We need a rail for the edge of a pleated bellows that covers a slot in a machine's deck. Two face each other across each slot.

Datum: the slot's middle, and the deck's top face.
- Bellows: 72 mm wide, 17 mm high at its end frames, 0.11 kg in all. It slides the length of the slot.
- A column moves through the slot. It reaches 18.5 mm to one side of the middle and 11.5 mm to the other, and must not touch the rails.
- Stands at both ends, 8 mm thick with centres 652 mm apart, have a head 73 mm wide and 19.8 mm high. Its middle is 10 mm below the deck, with an M3 thread in each side.
- The rail may stand up to 3 mm above the deck.
- The deck's opening for rails and bellows is 79 mm wide and 662 mm long, about the slot's middle. At the height of the threads at least 3 mm is free beside each rail, for screw heads.

The room has iron dust in the air. The rail carries no load but the bellows. Make 160 a year.

A plain channel does this job: it holds the bellows' edge from above and below and covers most of the gap beside it. Stock 6063 channel, 24 x 15 x 2 mm, gives 20 mm inside, enough for the 17 mm end frames and a close fit on the 19.8 mm stand.

With webs 73 mm apart and 13 mm of depth inside, the flanges end 47 mm apart, which leaves the column 5 mm on its nearer side. The bellows reaches 12.5 mm into each channel and cannot jump out. Over the webs the pair measures 77 mm, so a 1 mm seam to the deck stays open all round. Iron dust can fall through it; a bead of silicone must close it after assembly.

The length is 660 mm, flush with the outer faces of both stands. Over that span the channel's own weight and its share of the bellows, about 2.3 N, sag it less than 0.02 mm, so no middle support is needed.

Work is a saw cut at each end and two 3.4 mm holes in the web, drilled in a jig. The top stands 2 mm above the deck, which is one wall thickness.

The part in build123d (millimetres):

```python
"""Bellows guide, drawn lying on its web: x runs along the slot, y is the rail's height, and z points to the slot's middle.

The origin is the middle of the web's outer face, 38.5 mm from the slot's middle and 10 mm below the deck's top.
"""

from build123d import *

DOWN = (0, 0, -1)
SIDES = (-1, 1)
CLEARANCE = {3: 3.4, 4: 4.5, 5: 5.5, 6: 6.6}
GUIDE_H = 24
GUIDE_FLANGE = 15
GUIDE_WALL = 2
GUIDE_L = 660
STAND_T = 8
STAND_Y = (GUIDE_L - STAND_T) / 2
LOW, HIGH = (Align.CENTER, Align.CENTER, Align.MIN), (Align.CENTER, Align.CENTER, Align.MAX)


def facing(point, way, x_dir=None):
    """A place whose z points along way."""
    return Plane(origin=tuple(point), x_dir=x_dir or ((0, 1, 0) if abs(tuple(way)[0]) > 0.9 else (1, 0, 0)), z_dir=tuple(way)).location


def block(xs, ys, zs, mode=Mode.ADD):
    """A box between two values on each axis."""
    with Locations((sum(xs) / 2, sum(ys) / 2, sum(zs) / 2)):
        Box(abs(xs[1] - xs[0]), abs(ys[1] - ys[0]), abs(zs[1] - zs[0]), mode=mode)


def span(size, middle=0):
    return middle - size / 2, middle + size / 2


def drilled(d, way, points, depth):
    """Holes from a face that looks along way."""
    with Locations(*[facing(p, way) for p in points]):
        Cylinder(d / 2, depth, align=HIGH, mode=Mode.SUBTRACT)


with BuildPart() as guide:
    Box(GUIDE_L, GUIDE_H, GUIDE_FLANGE, align=LOW)
    block(span(GUIDE_L), span(GUIDE_H - 2 * GUIDE_WALL), (GUIDE_WALL, GUIDE_FLANGE), Mode.SUBTRACT)
    drilled(CLEARANCE[3], DOWN, [(s * STAND_Y, 0, 0) for s in SIDES], GUIDE_WALL)

result = guide.part
```
